To steer, a waterjet's nozzle swings 25° each way on two upright pivots. A hydraulic rod beside the jet must turn it through a lever under the lower pivot.

Axes from the lower pivot: x toward the rod, y aft.
- The lever fixes to the flat underside of the nozzle's lower ear, an aluminium plate with two M10 threads at (±17, 38). The joint is permanent and must not work loose.
- The pivot screw's head, 24 mm across, stands up to 14 mm below that face. It must stay reachable with a key.
- The rod's links take hold at (160, 0), centred 7.9 mm below the face. They lie 18 mm apart and turn on a bush 19 mm outside and 16 mm long.
- The rod pushes or pulls with up to 5.6 kN, fore and aft.
- Sea water and spray; 24 a year.

The links' height settles the thickness. A plate of 15.88 mm laid on the ear has its middle at 7.9 mm, so the rod pulls in the lever's own plane and does not twist it. It also fits between the links with 1 mm on each side.

It is plasma-cut from 5052-H32, which welds to the aluminium ear. Two M10 bolts clamp it, and a weld all round then carries the load. The bolts' 11 mm holes let it turn 1.7° each way, or 4.7 mm at the eye, so before they are tightened the eye's middle is set as far ahead of the nozzle's outlet as the pivot's.

The arm tapers from about 82 mm wide near the pivot to a 32 mm eye. Bending stays close to 40 MPa along most of its length, for example 6 × 5,600 × 80 / (15.88 × 63²) = 43 MPa halfway out.

A 28 mm hole round the pivot hides the screw's head and lets a key in. The bolts' holes are narrower than the plate is thick, too small for a clean plasma cut, so they are drilled. The eye's hole is drilled and reamed to 19 mm for the bush.

CAD program (build123d, mm):

```python
"""Tiller. Two bolts clamp it under the lower ear, in the steering rod's plane, and it is then welded all round; the pivot screw's head lies in its hole. z = 0 is the face on the ear, and z points down."""

from build123d import *

T16 = 15.88
TILLER_R = 160
TILLER_BOLTS = ((17, 38), (-17, 38))
EYE_R = 16
LINK_BUSH_D = 19
CLEAR = {3: 3.2, 6: 6.6, 8: 9, 10: 11, 12: 13.5, 16: 17.5}
PIVOT_SCREW = (16, 12, 12, 16)


def polygon(points, radii=None):
    """A face through points; radii gives the corners that are rounded, by their number."""
    face = Face(Wire.make_polygon([(*p, 0) for p in points]))
    face = face if face.normal_at().Z > 0 else -face
    for k, radius in (radii or {}).items():
        face = face.fillet_2d(radius, [face.vertices().sort_by_distance((*points[k], 0))[0]])
    return face


def holes(points, diameter):
    """Round holes in the sketch at hand."""
    with Locations(*points):
        Circle(diameter / 2, mode=Mode.SUBTRACT)


with BuildPart() as tiller:
    with BuildSketch():
        add(polygon([(-34, -26), (30, -26), (TILLER_R, -EYE_R), (TILLER_R, EYE_R), (24, 58), (-34, 58)], {0: 24, 4: 24, 5: 24}))
        with Locations((TILLER_R, 0)):
            Circle(EYE_R)
        holes([(TILLER_R, 0)], LINK_BUSH_D)
        holes(TILLER_BOLTS, CLEAR[10])
        holes([(0, 0)], 2 * PIVOT_SCREW[2] + 4)
    extrude(amount=T16)

result = tiller.part
```
